- Floor of a wafer robot's drum-shaped frame, and its earth point; 300 a year.
- Datum: drum axis, underside; x right, y rear; mm.
- Below: flat base plate, M6 threads (±95, ±65).
- Above: front post, M6 threads (±38, −117), (±77, −90), 4 mm dowels (±66, −90); rear post, M6 threads (±17, 126).
- Covers: inside radius 135, flat at y −125.5; two M3 screws enter the left edge at y ±18, height 6.
- M6 buffer studs (±48, −73), together 1,550 N down, and a brief shock on top.
- M4 screws: lift unit (90 and 116, ±46.5), 1,350 N up; panel (−117, ±32); earth (−80, −56); clips (±73.4, 104.9), (−83, −42).
- Standing on the base plate: fan, 50 square at (−45, −8).
- Lift motor, 57 square at (103, 0), slides in from the right, almost down to the base plate.
- Hose and leads under the moving drive dip in within x ±55, y −50 to 90.

Many threads, two dowel seats and three large openings in one flat piece call for milling from 6061 plate. At 12 mm, an M6 head can be sunk 6.5 mm and still bear on 5.5 mm. The base plate's screws go in from above and the posts' from below, so both faces stay flat.

The opening for hose and leads is 124 x 158 mm and runs into the fan's, 58 mm square. The motor's is 59 mm wide and open to the edge, since the motor comes in sideways; a bar of 11.5 mm remains between it and the middle opening. The base plate bolted underneath stiffens this weak side.

The front post is located by a round dowel seat and a slot that points at it, so the pitch of the dowels cannot jam. The covers' two M3 threads enter the rim at mid-thickness. The plate is anodised, but the seats of earth screw, posts and panel are masked, or the frame would not be earthed.

CAD program (CadQuery, mm):

```python
"""Bottom plate. The frame's earth point. The seats of earth screw, spine, strut and panel are left bare."""

import math
import cadquery as cq

UP = (0, 0, 1)
PITCH = {3: 0.5, 4: 0.7, 5: 0.8, 6: 1.0, 8: 1.25, 30: 1.5}  # metric threads, coarse up to M8
CLEAR = {3: 3.4, 4: 4.5, 5: 5.5, 6: 6.6}
COUNTERBORE = {3: (6, 3.2), 4: (8, 4.4), 5: (10, 5.2), 6: (11, 6.5)}  # diameter, depth


def polar(r, degrees, centre=(0, 0)):
    return centre[0] + r * math.cos(math.radians(degrees)), centre[1] + r * math.sin(math.radians(degrees))


def grid_of(dx, dy, centre=(0, 0)):
    return [(centre[0] + sx * dx / 2, centre[1] + sy * dy / 2) for sx in (-1, 1) for sy in (-1, 1)]


def pair_of(x, y):
    return [(-x, y), (x, y)]


BODY_D = 273
FLAT_Y = -127
COVER_T = 1.5
FRAME_R, SPINE_Y = BODY_D / 2 - COVER_T, FLAT_Y + COVER_T
BASE_T = 13
FAN_AT = (-45, -8)
FAN_W = 50
BOTTOM_T, BOTTOM_OPENING = 12, (124, 158, 21)  # width, length, middle in y
BASE_BOLTS = grid_of(190, 130)
POCKET_R = 9
RAIL_X = 38
SPINE_BOLTS = pair_of(RAIL_X, -117) + pair_of(77, -90)
SPINE_DOWELS = pair_of(66, -90)
STRUT_BOLTS = pair_of(17, 126)
DOWEL_D = 4
DOWEL_SEAT = 6
EARTH_AT, FAN_CLIP_AT = (-80, -56), (-83, -42)
DECK_CLIP_R = 128
DECK_CLIP_ANGLES = (55, 125)
DECK_CLIPS = [polar(DECK_CLIP_R, a) for a in DECK_CLIP_ANGLES]
SILL_SCREW_Y, SILL_SCREW_Z = 18, BASE_T + BOTTOM_T / 2
PANEL_X = -104
PANEL_BOLTS = [(PANEL_X - 13, y) for y in (-32, 32)]
BUFFER_STUD = 6
BUFFERS = pair_of(48, -73)
SCREW_X = 103
MOTOR_W = 57
LEG_Y = 35
LEG_PITCH = 26
LEG_TOE_SCREW = 11.5
TOE_BOLTS = grid_of(LEG_PITCH, 2 * (LEG_Y + LEG_TOE_SCREW), (SCREW_X, 0))


def tap(place, m, depth):
    """A blind thread, with its core hole three pitches deeper."""
    core = cq.Workplane(place).circle((m - PITCH[m]) / 2).extrude(-(depth + 3 * PITCH[m]))
    return cq.Workplane(place).circle(m / 2).extrude(-depth).union(core)


def drum_outline():
    """The round of the frame with its flat at the spine."""
    half = math.sqrt(FRAME_R**2 - SPINE_Y**2)
    return cq.Workplane("XY").moveTo(-half, SPINE_Y).threePointArc((0, FRAME_R), (half, SPINE_Y)).close()


def opening(width, length, r, at):
    """A window through the plate with round corners."""
    return cq.Workplane("XY").center(*at).rect(width, length).extrude(BOTTOM_T).edges("|Z").fillet(r)


SILL_SCREW_ANGLES = [180 + side * math.degrees(SILL_SCREW_Y / FRAME_R) for side in (-1, 1)]

width, length, middle = BOTTOM_OPENING
plate = (
    drum_outline()
    .extrude(BOTTOM_T)
    .cut(opening(width, length, 25, (0, middle)))
    # the lift motor slides in here
    .cut(opening(2 * MOTOR_W + 2, MOTOR_W + 2, 6, (SCREW_X + MOTOR_W / 2, 0)))
    .cut(opening(FAN_W + 8, FAN_W + 8, POCKET_R, FAN_AT))
)

# holes from the top
dowel_hole, dowel_slot = SPINE_DOWELS
plate = (
    plate.faces(">Z")
    .workplane(origin=(0, 0, 0))
    .pushPoints(BASE_BOLTS)
    .cboreHole(CLEAR[6], *COUNTERBORE[6])
    .pushPoints([dowel_hole])
    .hole(DOWEL_D, DOWEL_SEAT)
    .pushPoints([dowel_slot])
    .slot2D(1.5 + DOWEL_D, DOWEL_D)
    .cutBlind(-DOWEL_SEAT)
    .pushPoints(BUFFERS)
    .hole(BUFFER_STUD)
    .pushPoints(PANEL_BOLTS + TOE_BOLTS + DECK_CLIPS + [EARTH_AT, FAN_CLIP_AT])
    .hole(4)
)

# spine and strut bolts, with their heads in the underside
head_d, head_depth = COUNTERBORE[6]
plate = plate.cut(
    cq.Workplane("XY")
    .pushPoints(SPINE_BOLTS + STRUT_BOLTS)
    .circle(CLEAR[6] / 2)
    .extrude(BOTTOM_T)
    .pushPoints(SPINE_BOLTS + STRUT_BOLTS)
    .circle(head_d / 2)
    .extrude(head_depth)
)

# sill screws in the rim
for angle in SILL_SCREW_ANGLES:
    place = cq.Plane(
        origin=(*polar(FRAME_R, angle), SILL_SCREW_Z - BASE_T),
        xDir=UP,
        normal=(*polar(1, angle), 0),
    )
    plate = plate.cut(tap(place, 3, 6))

result = plate
```
